Four times in each heat sink, a captive nut pulls an aluminium base down onto a processor. This part carries the nut's load into the base and keeps the nut in place. Heights are in mm from the base's underside, on the nut's axis.

The base is 3.5 thick, 6061-T6, and can be bored to suit. The nut has a 5.5 shank under a neck of 7.0, which seats at 7.8. A 6.5 rim, upset on its tail once the nut is through this part, has its upper face 10.8 below the neck, and the nut must rise 4 before that rim stops it. A plastic ring, 7.3 bore and 1.5 high, presses on round the seat and stands 0.5 above it.

Load is 450 N steady and 1,700 N at worst, with the nut turning under it. Fins stand 5.5 from the axis. 200,000 a year.

The nut's 10.8 mm grip less 4 mm of travel gives a collar 6.8 mm long, from 1.0 to 7.8 mm. Steel is needed because the nut turns on it under load: the neck bears on 12 mm², which is 141 MPa at 1,700 N.

The bore is 5.8, free on the shank but too small for the rim. A knurled shank of 7.1 presses into a 7.0 hole, with a lead-in at its lower end. Above the base, a 7.8 shoulder takes the load down: 1,700 N on 8.2 mm² is 207 MPa, below the aluminium's 276. The top 1 mm is a knurled spigot of 7.4 that grips the plastic ring, and its end is the nut's seat.

At 200,000 a year it is cold-formed as a cup from C10C steel, pierced, knurled and nickel plated.

The model, in CadQuery:

```python
"""Nut collar."""

import cadquery as cq

BASE_T = 3.5
COLLAR_D, COLLAR_H = 7.8, 3.3
COLLAR_BORE = 5.8
COLLAR_SHANK = 7.1
COLLAR_LOW = 1
SPIGOT_D, SPIGOT_H = 7.4, 1  # knurled; the washer is pressed on it and its end is the nut's seat
COLLAR_TOP = BASE_T + COLLAR_H
NUT_SEAT = COLLAR_TOP + SPIGOT_H

COLLAR = [
    (COLLAR_BORE / 2, COLLAR_LOW),
    (COLLAR_SHANK / 2 - 0.15, COLLAR_LOW),
    (COLLAR_SHANK / 2, COLLAR_LOW + 0.4),
    (COLLAR_SHANK / 2, BASE_T),
    (COLLAR_D / 2, BASE_T),
    (COLLAR_D / 2, COLLAR_TOP),
    (SPIGOT_D / 2, COLLAR_TOP),
    (SPIGOT_D / 2, NUT_SEAT - 0.25),
    (SPIGOT_D / 2 - 0.1, NUT_SEAT),
    (COLLAR_BORE / 2, NUT_SEAT),
]

result = cq.Workplane("XZ").polyline(COLLAR).close().revolve(360, (0, 0, 0), (0, 1, 0))
```
